In each spray head a motor's crank rocks a leg's shaft through this link. The crank's pin runs on a 12 mm radius at 300 rpm, the rocker's pin sits at 32 mm on the leg's shaft, and the two shafts are 66 mm apart; at mid-swing the rocker stands 61° from the line between them, and both pins carry sealed 626 bearings, 19 mm outside and 6 mm wide. A bearing ring and its screw reach 15 mm from the leg shaft's axis at the link's level, a jammed leg brings 1.5 N m to the crank, the covered head is damp with spray, and 240 links a year are needed.

With the rocker at 61°, its pin is 57.7 mm from the crank's shaft. A link of 58 mm between centres therefore lets it swing about equally to both sides, 44° in all.

The load is small: with the link square to the crank, 1.5 N m / 12 mm = 125 N. The weakest section, two walls of 3.5 × 6 mm beside a bearing, sees 3 MPa, and 30 near a dead centre, if the force is ten times as high. So stiffness round the bearings and low weight count for more. 6 mm plate of 6061-T6 is as thick as the bearings are wide. It is laser-cut, reamed and then anodised against the spray.

The ends are 26 mm across, which leaves a 3.5 mm wall round each bearing. The end at the rocker then stays 19 mm from the leg shaft's axis, 4 mm clear of the ring's screw.

The seats are reamed to 19.02 mm, for bearings set in retaining compound rather than pressed into a thin ring. A 0.5 mm chamfer on one face leads them in.

The part in build123d (millimetres):

```python
"""Link."""

from build123d import *

LINK_L = 58
LINK_T = 6
LINK_SEAT = 19.02  # bearing 626, set in retaining compound
LEAD_IN = 0.5
CUT = Mode.SUBTRACT


def lead_in(builder, end, d):
    """Chamfers the mouths of diameter d in the lowest (0) or highest (-1) face."""
    chamfer(builder.edges().filter_by(GeomType.CIRCLE).group_by(Axis.Z)[end].filter_by(lambda edge: edge.is_closed and abs(2 * edge.radius - d) < 0.01), LEAD_IN)


with BuildPart() as link:
    with BuildSketch():
        with Locations((0, 0), (LINK_L, 0)):
            Circle(13)
        with Locations((LINK_L / 2, 0)):
            Rectangle(LINK_L, 12)
        with Locations((0, 0), (LINK_L, 0)):
            Circle(LINK_SEAT / 2, mode=CUT)
    extrude(amount=LINK_T)
    lead_in(link, -1, LINK_SEAT)

result = link.part
```
